Design the outer skin of a rover's lid: top, front and rear in one weatherproof surface. Datum: middle of the lid's lower edge, x forward, z up.

The opening below needs a lid 754 mm long. Flat side panels close it at y ±295.5, joined by angles with 3 mm rivets, and two ribs stiffen the top. A bar with eyes 20 mm across crosses at z 166. The lid opens 65° about a hinge line at x −390, z 9. An 11 mm aerial at x −450, y −58 reaches z 142.

At z 9 hinge leaves need M4 holes at the rear (y ±207, ±237), and latch keepers M3 at the front (y ±192, ±202). A mast takes four M6 on a 100 mm square about x 50; their nuts sit in a 3 mm doubler under the roof, held by four 3 mm rivets at x ±100, y ±88. Payload of 40 kg bolts to blind M6 nuts, which clinch in 8.7 mm holes on a 100 mm grid, six across. A 22 mm stop button and a lidar cable also pass through. Two a year, outdoors.

The aerial decides the shape. An upright rear wall of this height would swing into it as the lid opens. A slope at 45° passes just short of it at 65°. I give the front the same slope, so both ends fold alike.

One sheet of 5052, 1.5 mm thick, is laser-cut and folded four times. No seam crosses the top. The two along the side panels open upward, so they are bedded on sealant to keep rain out. Upright lips 24 mm high at both ends take the hinge and keeper holes. The roof stands at z 198, which clears the bar and its eyes, and is 406 mm long.

The roof has room for four rows of payload nuts and each slope for three, which makes 60 points. The aerial costs two of them, so 58 are drilled, two of these under the mast. The opened rear slope stands only 5 mm from the aerial, and the aerial's tip reaches the slope's middle. From the lower edge to 20 mm above the middle, payload must keep out of the strip from y −80 to −36, or the lid can drive it into the aerial. The lower and middle nuts at y −50 would hold payload in that very strip, so that slope has no holes for them; the upper one lies 100 mm past the tip and is free. Payload on the nuts beside the strip must not reach across it. The load goes through the ribs and side angles, as the sheet alone would sag between them. The stop button sits near the middle of the rear slope, where the grid leaves space and the aerial passes beside it. The edges of the lips are broken before painting.

The model, in CadQuery:

```python
"""Lid skin."""

import math
import cadquery as cq

HINGE_Y = 222
CLEAR = {3: 3.4, 4: 4.5, 6: 6.6}
CLINCH_HOLE = 8.7
RIVET_PLAY = 0.1
RIVET_HOLE = 3 + RIVET_PLAY
SHEET, BEND = 1.5, 1.5
HALF_WIDE = 297
INSIDE = HALF_WIDE - SHEET
RIVET_LINE = 10.5
END_RIVETS = [88 * k for k in range(-3, 4)]
GRID, GRID_Y = 100, [100 * k - 250 for k in range(6)]  # M6 payload points
STOP_AT = (35, 0)
LID_X, LID_HALF, LID_LIP, LID_HIGH = 29, 377, 24, 198
ROOF_HALF = LID_HALF - (LID_HIGH - LID_LIP)  # both slopes fall at 45 degrees
LID_RAIL_LINE = 9
ROOF_TOP_RIVETS = (-170, -85, 0, 85, 170)
SLOPE_TOP_RIVETS = (-90, 0, 90)
RIB_X = 120
LATCH_Y = 197
KEEPER_HOLES = (-5, 5)
HINGE_LEAF_HOLES = (-15, 15)
MAST_X = 79
DOUBLER_RIVETS = [(x, y) for x in (-100, 100) for y in (-88, 88)]
GROMMET_AT, GROMMET_HOLE = (-25, -165), 10
FITTING_HOLE = 22.5

ENDS = (1, -1)
HANDS = (-1, 1)  # the sign of y on the near and on the far side
ROOF = cq.Plane((0, 0, LID_HIGH), (1, 0, 0), (0, 0, 1))
SLOPES = [
    cq.Plane((end * (LID_HALF + ROOF_HALF) / 2, 0, (LID_LIP + LID_HIGH) / 2), (1, 0, -end), (end, 0, 1))
    for end in ENDS
]
FRONT, REAR = [cq.Plane((end * LID_HALF, 0, 0), (0, end, 0), (end, 0, 0)) for end in ENDS]

SLOPE_GRID = [(GRID * k, y) for k in (-1, 0, 1) for y in GRID_Y]
AERIAL_GRID = [(-GRID, -50), (0, -50)]  # left out of the rear slope: payload there would meet the aerial as the lid opens
ROOF_GRID = [(GRID * (k - 1.5), y) for k in range(4) for y in GRID_Y]
MAST_BOLT_AT = [(MAST_X - LID_X + x * GRID / 2, y * GRID / 2) for x in ENDS for y in ENDS]

EDGE_LINE = INSIDE - RIVET_LINE
ROOF_RIVETS = (
    [(x, hand * EDGE_LINE) for hand in HANDS for x in ROOF_TOP_RIVETS]
    + [(end * (RIB_X + 1), y) for end in ENDS for y in END_RIVETS]
    + DOUBLER_RIVETS
)
SLOPE_RIVETS = [(x, hand * EDGE_LINE) for hand in HANDS for x in SLOPE_TOP_RIVETS]
RAIL_RIVETS = [(y, LID_RAIL_LINE) for y in END_RIVETS]
KEEPER_SPOTS = [(hand * LATCH_Y + y, LID_RAIL_LINE) for hand in HANDS for y in KEEPER_HOLES]
LEAF_SPOTS = [(hand * HINGE_Y + y, LID_RAIL_LINE) for hand in HANDS for y in HINGE_LEAF_HOLES]


def hood(inset, radius):
    """The lid as a solid block, drawn in from the outer face by the inset."""
    back = inset * math.tan(math.radians(22.5))
    half, lip = LID_HALF - inset, LID_LIP - back
    roof, high = ROOF_HALF - back, LID_HIGH - inset
    return (
        cq.Workplane("XZ")
        .polyline([(half, 0), (half, lip), (roof, high), (-roof, high), (-half, lip), (-half, 0)])
        .close()
        .extrude(INSIDE, both=True)
        .edges("|Y and (not <Z)")
        .fillet(radius)
    )


def bores(plane, points, d):
    return cq.Workplane(plane).pushPoints(points).circle(d / 2).extrude(-SHEET)


skin = hood(0, BEND + SHEET).cut(hood(SHEET, BEND))

for plane, points, d in (
    (ROOF, ROOF_RIVETS, RIVET_HOLE),
    (SLOPES[0], SLOPE_RIVETS, RIVET_HOLE),
    (SLOPES[1], SLOPE_RIVETS, RIVET_HOLE),
    (FRONT, RAIL_RIVETS, RIVET_HOLE),
    (REAR, RAIL_RIVETS, RIVET_HOLE),
    (ROOF, ROOF_GRID, CLINCH_HOLE),
    (SLOPES[0], SLOPE_GRID, CLINCH_HOLE),
    (SLOPES[1], [at for at in SLOPE_GRID if at not in AERIAL_GRID], CLINCH_HOLE),
    (FRONT, KEEPER_SPOTS, CLEAR[3]),
    (REAR, LEAF_SPOTS, CLEAR[4]),
    (ROOF, MAST_BOLT_AT, CLEAR[6]),
    (ROOF, [GROMMET_AT], GROMMET_HOLE),
    (SLOPES[1], [STOP_AT], FITTING_HOLE),
):
    skin = skin.cut(bores(plane, points, d))

result = skin
```
